We need the rear cover of a small robot head. It closes the head and clamps it to its carrier plate. The datum is the middle of the nod axis; X forward, Y left, Z up, in mm.

The face ends at X 0.1, with an outline of Y ±102 and Z −62 to 64. Its lip reaches back to X −3 and lies 2.5 inside that outline. The 4 thick carrier plate is centred on X 0 and has 3.3 holes at Y ±55, Z 18 and at Y 0, Z 42. In line with them the face has pilot holes for 2.9 tapping screws, 11 deep from X 2.

A 31 mm neck post enters from below while the head nods 15° each way. A dome surrounds everything: inner radius 124, centred at X 6, Z −20.

Screws go in from behind. The head weighs about 0.2 kg and should not get heavier. 50 a year, indoors.

Three screws from behind must pull cover, plate and face together. The cover is a 2 mm skin of PA12, printed from nylon powder and painted like the face.

Each screw has an 11 mm boss that runs from the back of the skin to the carrier plate. A 7 mm well inside it takes the head and the screwdriver. It stops 3 mm short of the plate, and a 3.3 mm hole goes on. A 16 mm screw then bites 16 − 3 − 4 = 9 mm into the face.

The edge stops 0.1 mm behind X 0 and laps over the face's lip with 0.2 to 0.4 mm of air, so the plate sets the clamping and not the skin. The air is least at the lip's end, because the cover narrows toward the back. That is little for two printed parts: keep paint off the lap, and sand the lip where it binds. The back rounds off at X −68, well inside the dome.

Below, the cover has its half of the neck opening, 42 mm wide and 39 mm deep. The post, tilted by 15°, needs about 33 mm.

The part in CadQuery (millimetres):

```python
"""Head back."""

import math
import cadquery as cq

HEAD_WALL = 2
HEAD = [(-68, -101, 101, -61, 63), (0, -102, 102, -62, 64), (56, -101, 101, -61, 63)]  # x, y0, y1, z0, z1
HEAD_POWER = 2.4  # 2 an ellipse, 3 full, 6 nearly square
HEAD_ENDS = dict(start=58, end=50)
HEAD_SCREWS, CARRIER_T = [(-55, 18), (55, 18), (0, 42)], 4
YOKE_D = 31


def section(x, y0, y1, z0, z1):
    """The outline across X at x: y0 to y1 wide at height 0, z0 to z1 high."""
    y, half, edges = (y0 + y1) / 2, (y1 - y0) / 2, []
    for high in (z1, z0):
        turns = [k * math.pi / 400 for k in range(401)]
        fine = [
            cq.Vector(
                x,
                y + half * math.copysign(abs(math.cos(t)) ** (2 / HEAD_POWER), math.cos(t)),
                high * abs(math.sin(t)) ** (2 / HEAD_POWER),
            )
            for t in turns
        ]
        run = [0]
        for a, b in zip(fine, fine[1:]):
            run.append(run[-1] + (b - a).Length)
        points, i = [fine[0]], 0
        for k in range(1, 12):
            s = run[-1] * k / 12
            while run[i + 1] <= s:
                i += 1
            points.append(fine[i] + (fine[i + 1] - fine[i]) * ((s - run[i]) / (run[i + 1] - run[i])))
        points.append(fine[-1])
        ways = [cq.Vector(0, 0, math.copysign(run[-1] / 12, way * high)) for way in (1, -1)]
        edges.append(cq.Edge.makeSpline(points, tangents=ways, parameters=list(range(13)), scale=False))
    return cq.Wire.assembleEdges(edges)


def rounded(s, depth):
    """Rows that close the end s over depth with a dome."""
    x, *sides = s
    return [
        (x + depth * (1 - math.sqrt(1 - f * f)), *(v * f for v in sides))
        for f in (0.12, 0.2, 0.3, 0.4, 0.5, 0.6, 0.7, 0.8, 0.87, 0.93, 0.97, 0.99, 1)
    ]


def even(rows):
    """Rows at even steps, on curves that pass through the given ones and never overshoot them: a loft through uneven sections bulges."""
    steps = [math.hypot(b[0] - a[0], max(abs(v - u) for u, v in zip(a[1:], b[1:]))) for a, b in zip(rows, rows[1:])]
    rates = [[(v - u) / h for u, v in zip(a, b)] for a, b, h in zip(rows, rows[1:], steps)]
    slopes = [
        rates[0],
        *([2 * p * q / (p + q) if p * q > 0 else 0 for p, q in zip(a, b)] for a, b in zip(rates, rates[1:])),
        rates[-1],
    ]
    out, count = [], min(max(round(sum(steps) / 15), 20), 40)
    for i in range(count):
        s, k = i * sum(steps) / (count - 1), 0
        while k < len(steps) - 1 and s > steps[k]:
            s, k = s - steps[k], k + 1
        t, h = s / steps[k], steps[k]
        out.append(tuple(
            (1 + 2 * t) * (1 - t) ** 2 * a + t * (1 - t) ** 2 * h * p + t * t * (3 - 2 * t) * b + t * t * (t - 1) * h * q
            for a, b, p, q in zip(rows[k], rows[k + 1], slopes[k], slopes[k + 1])
        ))
    return out


def skull(wall=0.0):
    """The smooth solid of the head along X. With wall: the room inside."""
    rows = []
    for k, r in enumerate(HEAD):
        a, b = HEAD[max(k - 1, 0)], HEAD[min(k + 1, len(HEAD) - 1)]
        inset = [wall * math.hypot(1, (b[i] - a[i]) / (b[0] - a[0])) for i in range(1, 5)]
        rows.append((r[0], r[1] + inset[0], r[2] - inset[1], r[3] + inset[2], r[4] - inset[3]))
    first = (rows[0][0] + wall, *rows[0][1:])
    last = (rows[-1][0] - wall, *rows[-1][1:])
    rows = [
        *rounded(first, HEAD_ENDS["start"] - wall),
        *rows[1:-1],
        *reversed(rounded(last, wall - HEAD_ENDS["end"])),
    ]
    return cq.Workplane(obj=cq.Solid.makeLoft([section(*r) for r in even(rows)]))


def head_half():
    """Back of the head, with three bosses that clamp the carrier."""
    bosses = (
        cq.Workplane("YZ", origin=(-CARRIER_T / 2, 0, 0))
        .pushPoints(HEAD_SCREWS)
        .circle(5.5)
        .extrude(-80)
        .intersect(skull(HEAD_WALL / 2))
    )
    front = cq.Workplane("YZ", origin=(-0.1, 0, 0)).rect(300, 300).extrude(100)
    return skull().cut(skull(HEAD_WALL)).union(bosses).cut(front)


def neck_slot():
    return cq.Workplane("XY", origin=(0, 0, -45)).slot2D(36 + YOKE_D + 11, YOKE_D + 11).extrude(-30)


def bores(d, depth, x=0.0):
    return cq.Workplane("YZ", origin=(x, 0, 0)).pushPoints(HEAD_SCREWS).circle(d / 2).extrude(-depth)


back = (
    head_half()
    .cut(neck_slot())
    .cut(bores(3.3, 10))
    .cut(bores(7, 80, -CARRIER_T / 2 - 3))
)

result = back
```
